The back of a phone, up to 280 g, rests against the clamp of a hand-held gimbal and must neither slide nor be scratched. The clamp's flat plastic face is 42 x 40 mm, with four screw wells 3.8 mm across at 5.6 mm and 14.6 mm from its centre along those two sides, which should not show; the phone's back lies 1.0 mm above that face. We need 60,000 a year, for dry use against warm phones and skin.

This is a flat cushion, so sheet rubber cut with a steel rule is enough and needs no mould. EPDM grips glass and painted metal, and stands warmth and ageing better than natural rubber. The sheet is 1 mm thick, which fills the given height exactly, and is stuck to the clamp's face.

I cut it 36 x 36 mm. The far edges of the screw wells lie 14.6 + 1.9 = 16.5 mm from the centre, so the pad covers them with 1.5 mm left to stick down. It stays 3 mm and 2 mm inside the face's edges, where a finger would otherwise catch and peel it. Corners of 3 mm radius help against peeling too. The price of hiding the screws is that the pad must come off before the clamp can be opened.

CAD program (build123d, mm):

```python
"""Clamp pad."""

from math import radians, sin, tan
from build123d import *

CLAMP_W = 42
CLAMP_H = 40
PAD_T = 1


def outline(*corners):
    """A face in the XY plane through corners (x, y) or (x, y, radius)."""
    points, turns, edges = [Vector(*c[:2]) for c in corners], [], []
    for k, (corner, p) in enumerate(zip(corners, points)):
        if len(corner) < 3:
            turns.append((p, p))
            continue
        a, b = (points[k - 1] - p).normalized(), (points[(k + 1) % len(points)] - p).normalized()
        half, r = radians(a.get_angle(b)) / 2, abs(corner[2])
        turns.append((p + a * (r / tan(half)), p + b * (r / tan(half))))
        edges.append(Edge.make_three_point_arc(turns[-1][0], p + (a + b).normalized() * (r / sin(half) - r), turns[-1][1]))
    edges += [Edge.make_line(a[1], b[0]) for a, b in zip(turns, turns[1:] + turns[:1]) if (a[1] - b[0]).length > 1e-6]
    return Face(Wire.combine(edges)[0])


def oblong(x0, x1, y0, y1, r=0):
    return outline(*[(x, y, r) if r else (x, y) for x, y in ((x0, y0), (x1, y0), (x1, y1), (x0, y1))])


def centred(w, h, r=0, x=0, y=0):
    return oblong(x - w / 2, x + w / 2, y - h / 2, y + h / 2, r)


with BuildPart() as pad:
    extrude(centred(CLAMP_W - 6, CLAMP_H - 4, 3), amount=PAD_T, dir=(0, 0, 1))

result = pad.part
```
